Six of these close round food in a robot gripper; 1,800 are needed yearly. Datum: screw axis at the finger's top edge, s downward, goods toward -x; mm.
- Curl inward at 1 bar, pressing 2.5 N at s=45; open at -0.5 bar, spring back when vented. Survive 1.2 bar and 5 million cycles.
- The tool axis is 50 away; fingers lean 10° outward, and six must close on a 50 piece.
- Socket: roof at s=-0.8; 17.8×17 to s=2.3, widening to 18.7×17.9 at s=2.9; 19.9 D from 4 to 6; 22.3 D to 8.9. A central nose, 14.4×13.6, ends at s=3.9.
- O-ring 17.5×1 at s=3.4.
- Metal insert, pushed in from above: 9 square key with its corners turned to Ø11, Ø17 foot from s=6.1 to 7.1, then coned to Ø9.2 at s=10.4. Three Ø1.5 holes through it bring the air. Nose and foot must clamp and seal the finger.
- Length up to 85; food contact.

The finger must be motor, hinge and spring in one, and touch food, so it is food-grade silicone of 60 Shore A. At 1,800 a year a mould pays. The halves part in the finger's middle plane, and air blows the finger off its core.

Six lobes on the back, mostly 1.5 mm thick at their crests, open under pressure. The 3.6 mm gripping wall hardly lengthens, so the finger curls toward it. Grooves 1.6 mm deep make the hinges, with a 2 mm grip rib after each.

I estimate 0.095 N m at 1 bar; over the 34 mm from collar to s=45 that is 2.8 N. The 20 mm width lets six blades close to 35 mm.

In the root, a 2.8 mm ledge lies between nose and foot, which leave it 2.2 mm: a squeeze of a fifth. The throat is 9.6 mm square, 0.3 mm clear of the key's flats, so the squeezed rubber has room.

The part in CadQuery (millimetres):

```python
"""Finger."""

import math
import cadquery as cq

FINGER_L, FINGER_W = 77, 20
FACE_X = -10  # the gripping face
EDGE_R = 0.8
BLADE_T, BLADE_FULL, TIP_R = 4.6, 0.6, 2.2
SPIGOT_L, SPIGOT_W, SPIGOT_R, SPIGOT_H = 18.4, 17.6, 7, 4
LIP_H, LIP_TAPER, LIP_T, LIP_R = 1.8, 1.1, 2, 0.25
STEP_W, STEP_FULL, STEP_END = 19.6, 0.55, 6  # the step reaches past the spigot all round: it is the lower flank of the root ring's groove
COLLAR_IN, COLLAR_OUT, COLLAR_W, COLLAR_FULL, COLLAR_END, COLLAR_R = -10.9, 11.1, 22, 0.3, 11, 0.4
COLLAR = [(STEP_END, COLLAR_IN, COLLAR_OUT, COLLAR_W), (7.5, -10.8, 11, 21.8), (9.3, -10.5, 10.1, 21), (COLLAR_END, FACE_X, 8.6, FINGER_W)]
BELLOWS = [
    (COLLAR_END, COLLAR[-1][2] - FACE_X, COLLAR_FULL, 0, 1.2), (13.2, 13.7, 0.1, 1.8, 3.0),
    (17.7, 19.7, 0.2, 4.8, 5.3), (22.4, 13.3, 0.1, 3.1, 3.0),
    (26.8, 19.0, 0.2, 4.7, 5.3), (31.4, 12.7, 0.1, 3.1, 3.0),
    (35.9, 18.0, 0.2, 4.5, 5.2), (40.4, 11.8, 0.1, 3.0, 2.9),
    (44.8, 16.8, 0.2, 4.0, 5.2), (49.4, 10.5, 0.1, 3.0, 2.8),
    (53.4, 15.0, 0.15, 3.7, 3.9), (57.4, 9.1, 0.1, 1.2, 1.6),
    (61.3, 13.0, 0.05, 2.6, 5.4), (FINGER_L - TIP_R, BLADE_T, BLADE_FULL, 13.2, 0),
]
GROOVES, GROOVE_PITCH, FIRST_GROOVE = 7, 8.5, 13.2
GROOVE_STATIONS = [FIRST_GROOVE + k * GROOVE_PITCH for k in range(GROOVES)]
GROOVE_R, GROOVE_DEPTH, GROOVE_FLARE = 2.1, 1.6, 1
RIB_L, RIB_H, RIB_RAKE, RIB_R = 3.9, 2, 0.5, 0.4
RIB_W, RIB_NARROWING = 17.8, 0.2  # the first rib, and how much narrower each next one is
LEDGE_TOP, LEDGE_END, LEDGE_R = 3.6, 6.4, 0.4  # as moulded
THROAT_PLAY, THROAT_R = 0.3, 2  # room for the ledge to bulge toward the insert's key, and the throat's corners
KEY_W = 9
KEY_D = 11
FOOT_D, FOOT_TIP_D, FOOT_R = 17, 9.2, 0.4  # its rim comes within 1.5 of the socket's four sides, too near for the root to slip past
FOOT_RIM = 7.1
FOOT_END = 10.4
FOOT_GRIP = 0.3  # how far its rim stretches its groove in the finger
RING_STATION = 3.4
RING_GROOVE, RING_GROOVE_R = 0.6, 0.4  # its groove's depth and corners
FLOOR_T, CHAMBER_R, CHAMBER_END_R = 3.6, 2, 1.2  # wall under the gripping face, and the chamber's corners
CHAMBER = [
    (7.4, 16.0, 0, 0, 3.5, 10.0), (13.2, 12.2, -0.1, 3.5, 4.7, 14.2),
    (17.7, 18.2, 0, 2.8, 3.2, 16.2), (22.4, 11.8, -0.1, 4.8, 4.6, 14.2),
    (26.8, 17.5, 0, 2.7, 3.1, 16.2), (31.4, 11.2, -0.1, 4.8, 4.5, 14.0),
    (35.9, 16.5, -0.05, 2.5, 3.1, 16.2), (40.4, 10.3, -0.15, 4.8, 4.3, 13.6),
    (44.8, 15.3, -0.05, 2.1, 3.1, 16.0), (49.4, 9.0, -0.2, 4.8, 4.2, 12.6),
    (53.4, 13.5, -0.15, 1.7, 2.7, 15.6), (57.4, 7.6, -0.2, 3.3, 2.8, 10.6),
    (61.3, 11.2, -0.2, 1.3, 0, 14.0),
]


def station(s):
    """The plane across a finger, s under its lip."""
    return cq.Location(cq.Vector(0, 0, -s))


HALF_ELLIPSE = [(0, 1), (0.45, 1), (0.9, 0.77), (1.2, 0.3)]  # control points of one side: outward, across
FADE = [u for u, _ in HALF_ELLIPSE + HALF_ELLIPSE[::-1]]
FLANK_STEPS = [k / 20 for k in range(21)]  # where a flank's sections are, from one row to the next
ROUND = 1 - math.sqrt(0.5)  # how far the middle of a round corner is from its sides, per radius


def d_poles(start, end, width, full):
    """Control points of a D's curved back. full is 0 for a half ellipse, 1 for nearly square."""
    side = [(start + (end - start) * (u + (1 - u) * full * (u > 0)), width / 2 * (v + (1 - v) * full)) for u, v in HALF_ELLIPSE]
    return [(x, -y) for x, y in side] + side[::-1]


def d_section(x0, x1, width, full, corner=EDGE_R):
    """A D: flat at x0, with round corners, and curved out to x1."""
    half, start, mid = width / 2, x0 + corner, corner * ROUND
    return (
        cq.Workplane("XY")
        .bezier(d_poles(start, x1, width, full))
        .threePointArc((x0 + mid, half - mid), (x0, half - corner))
        .lineTo(x0, corner - half)
        .threePointArc((x0 + mid, mid - half), (start, -half))
        .wire()
        .val()
    )


def spigot_section(grow=0.0):
    section = cq.Workplane("XY").rect(SPIGOT_L + 2 * grow, SPIGOT_W + 2 * grow).val()
    return section.fillet2D(SPIGOT_R + grow, section.Vertices())


def step_section():
    return d_section(-STEP_W / 2, STEP_W / 2, STEP_W, STEP_FULL)


def flank_poles(upper, lower, row, next_row, v):
    """Control points of a flank's curve, v of the way from one row down to the next. FADE is how much of the rows' tangents each one takes."""
    s0, down, s1, up = row[0], row[4], next_row[0], next_row[3]
    third = (s1 - s0) / 3
    near, far = (1 - v) ** 2 * (1 + 2 * v), v ** 2 * (3 - 2 * v)
    leave, arrive = 3 * v * (1 - v) ** 2, 3 * v ** 2 * (1 - v)
    return [
        cq.Vector(
            near * a[0] + far * b[0],
            near * a[1] + far * b[1],
            -near * s0 - far * s1 - leave * (third + (down - third) * u) + arrive * (third + (up - third) * u),
        )
        for a, b, u in zip(upper, lower, FADE)
    ]


def flank_section(back, corner):
    """A D whose curved back, given by its control points, may leave the plane of its flat and corners."""
    start, half, z = back[-1].toTuple()
    x0, mid = start - corner, corner * ROUND
    left, right = [
        [
            cq.Vector(start, side * half, z),
            cq.Vector(x0 + mid, side * (half - mid), z),
            cq.Vector(x0, side * (half - corner), z),
        ]
        for side in (-1, 1)
    ]
    return cq.Wire.assembleEdges([
        cq.Edge.makeBezier(back),
        cq.Edge.makeThreePointArc(*right),
        cq.Edge.makeLine(right[-1], left[-1]),
        cq.Edge.makeThreePointArc(*left[::-1]),
    ])


def flank(upper, lower, row, next_row, corner, inner):
    """The faces from one row's curve down to the next one's, as far as they lie outward of x = inner."""
    sections = [flank_section(flank_poles(upper, lower, row, next_row, v), corner) for v in FLANK_STEPS]
    return [face for face in cq.Solid.makeLoft(sections).Faces() if face.geomType() != "PLANE" and face.Center().x > inner]


def bellows():
    """A body of D section whose back swells and narrows through crests and folds, which fade out on its sides."""
    ends = [d_section(FACE_X, FACE_X + depth, FINGER_W, full).moved(station(s)) for s, depth, full, _, _ in (BELLOWS[0], BELLOWS[-1])]
    faces = [cq.Face.makeFromWires(end) for end in ends]
    blade = d_section(FACE_X, FACE_X + BLADE_T, FINGER_W, BLADE_FULL)
    for row, next_row in zip(BELLOWS, BELLOWS[1:]):
        upper, lower = [d_poles(FACE_X + EDGE_R, FACE_X + depth, FINGER_W, full) for _, depth, full, _, _ in (row, next_row)]
        faces += flank(upper, lower, row, next_row, EDGE_R, FACE_X + EDGE_R)
        # The flat and its round corners
        prism = cq.Solid.extrudeLinear(blade.moved(station(row[0])), [], cq.Vector(0, 0, row[0] - next_row[0]))
        faces += [face for face in prism.Faces() if face.Center().x < FACE_X + EDGE_R]
    return cq.Workplane(obj=cq.Solid.makeSolid(cq.Shell.makeShell(faces)).fix())


def chamber():
    """The room in the bellows: a flat floor, round corners, and a back that follows the lobes."""
    floor = FACE_X + FLOOR_T
    ends = [
        d_section(floor, FACE_X + depth, width, full, CHAMBER_R).moved(station(s))
        for s, depth, full, _, _, width in (CHAMBER[0], CHAMBER[-1])
    ]
    faces = [cq.Face.makeFromWires(end) for end in ends]
    for row, next_row in zip(CHAMBER, CHAMBER[1:]):
        upper, lower = [d_poles(floor + CHAMBER_R, FACE_X + depth, width, full) for _, depth, full, _, _, width in (row, next_row)]
        faces += flank(upper, lower, row, next_row, CHAMBER_R, floor + 0.01)
    rim = [edge for face in faces for edge in face.Edges() if edge.Center().x < floor + 0.01]
    faces.append(cq.Face.makeFromWires(cq.Wire.combine(rim, 1e-5)[0]))
    room = cq.Workplane(obj=cq.Solid.makeSolid(cq.Shell.makeShell(faces)).fix())
    end = (
        cq.Workplane(obj=ends[1])
        .toPending()
        .extrude(-(CHAMBER_END_R + 0.2))
        .faces("<Z")
        .edges()
        .fillet(CHAMBER_END_R)
    )
    return end.union(room)


def rib(width):
    """A grip rib, raked toward the root."""
    return (
        cq.Workplane("XZ")
        .polyline([(0, -RIB_L / 2), (0, RIB_L / 2), (-RIB_H, RIB_L / 2 + RIB_RAKE), (-RIB_H, RIB_RAKE - RIB_L / 2)])
        .close()
        .extrude(width / 2, both=True)
        .edges()
        .filter(lambda edge: edge.Center().x < -0.01)
        .fillet(RIB_R)
    )


def hinge_groove():
    """A round groove along y, flared where it runs out at the finger's sides."""
    flare, end = FINGER_W / 2 - GROOVE_FLARE, FINGER_W / 2 + 0.3
    return (
        cq.Workplane("XY")
        .moveTo(0, 0)
        .lineTo(-GROOVE_R, 0)
        .lineTo(-GROOVE_R, flare)
        .tangentArcPoint((-GROOVE_R - GROOVE_FLARE, end), relative=False)
        .lineTo(0, end)
        .close()
        .revolve(360, (0, 0, 0), (0, 1, 0))
        .mirror("XZ", union=True)
    )


def finger_root():
    """The flared collar, the step, and the spigot with its lip and the groove for the root ring."""
    groove_top = 2 * RING_STATION - SPIGOT_H
    collar = cq.Solid.makeLoft([d_section(x0, x1, width, COLLAR_FULL).moved(station(s)) for s, x0, x1, width in COLLAR])
    step = cq.Workplane(obj=step_section().moved(station(SPIGOT_H))).toPending().extrude(SPIGOT_H - STEP_END)
    neck = cq.Workplane(obj=spigot_section(-RING_GROOVE).moved(station(groove_top))).toPending().extrude(groove_top - SPIGOT_H)
    lip = cq.Solid.makeLoft(
        [spigot_section(-LIP_TAPER), spigot_section().moved(station(LIP_H)), spigot_section().moved(station(groove_top))], True
    )
    neck_x, neck_y = SPIGOT_L / 2 - RING_GROOVE + 0.1, SPIGOT_W / 2 - RING_GROOVE + 0.1
    return (
        cq.Workplane(obj=collar)
        .faces(">Z")
        .edges()
        .fillet(COLLAR_R)
        .union(step)
        .union(neck)
        .union(cq.Workplane(obj=lip))
        .edges(cq.selectors.BoxSelector((-neck_x, -neck_y, -SPIGOT_H - 0.1), (neck_x, neck_y, -groove_top + 0.1), boundingbox=True))
        .edges("not |Z")
        .fillet(RING_GROOVE_R)
        .faces(">Z")
        .edges()
        .fillet(LIP_R)
    )


def finger_skin():
    """The finger's outside, as a solid."""
    # Bellows, running out into the blade and its round tip
    tip = [(FINGER_L - TIP_R * (1 - math.sin(a)), TIP_R * (1 - math.cos(a))) for a in map(math.radians, range(0, 81, 16))]
    blade_tip = cq.Solid.makeLoft([
        d_section(FACE_X + inset, FACE_X + BLADE_T - inset, FINGER_W - 2 * inset, BLADE_FULL, EDGE_R * (1 - inset / TIP_R)).moved(station(s))
        for s, inset in tip
    ])
    skin = bellows().union(cq.Workplane(obj=blade_tip)).union(finger_root())
    # Hinge grooves across the gripping face, and a raked rib after each
    groove = hinge_groove()
    for s in GROOVE_STATIONS:
        skin = skin.cut(groove.translate((FACE_X + GROOVE_DEPTH - GROOVE_R, 0, -s)))
    for k, s in enumerate(GROOVE_STATIONS):
        skin = skin.union(rib(RIB_W - k * RIB_NARROWING).translate((FACE_X, 0, -s - GROOVE_PITCH / 2)))
    return skin


def key_section(grow=0.0):
    """The insert's key: a square with turned corners."""
    return cq.Sketch().circle(KEY_D / 2 + grow).rect(KEY_W + 2 * grow, KEY_W + 2 * grow, mode="i")


def foot(top, d):
    """The insert's foot, or its groove: a rim from the station top down, and a lead-in cone; all edges are round."""
    profile = (
        cq.Sketch()
        .polygon([(0, -top), (0, -FOOT_END), (FOOT_TIP_D / 2, -FOOT_END), (d / 2, -FOOT_RIM), (d / 2, -top), (0, -top)])
        .vertices("not <X")
        .fillet(FOOT_R)
    )
    return cq.Workplane("XZ").placeSketch(profile).revolve(360, (0, 0, 0), (0, 1, 0))


def finger_room():
    """The finger's inside, as a solid: mouth, throat, groove for the insert's foot, and air chamber."""
    mouth = (
        cq.Workplane(obj=spigot_section(-LIP_T))
        .toPending()
        .extrude(-LEDGE_TOP)
        .faces("<Z")
        .edges()
        .fillet(LEDGE_R)
    )
    throat = (
        cq.Workplane("XY", origin=(0, 0, -LEDGE_TOP))
        .placeSketch(key_section(THROAT_PLAY).vertices().fillet(THROAT_R))
        .extrude(LEDGE_TOP - LEDGE_END)
    )
    return mouth.union(throat).union(foot(LEDGE_END, FOOT_D - 2 * FOOT_GRIP)).union(chamber())


result = finger_skin().cut(finger_room())
```
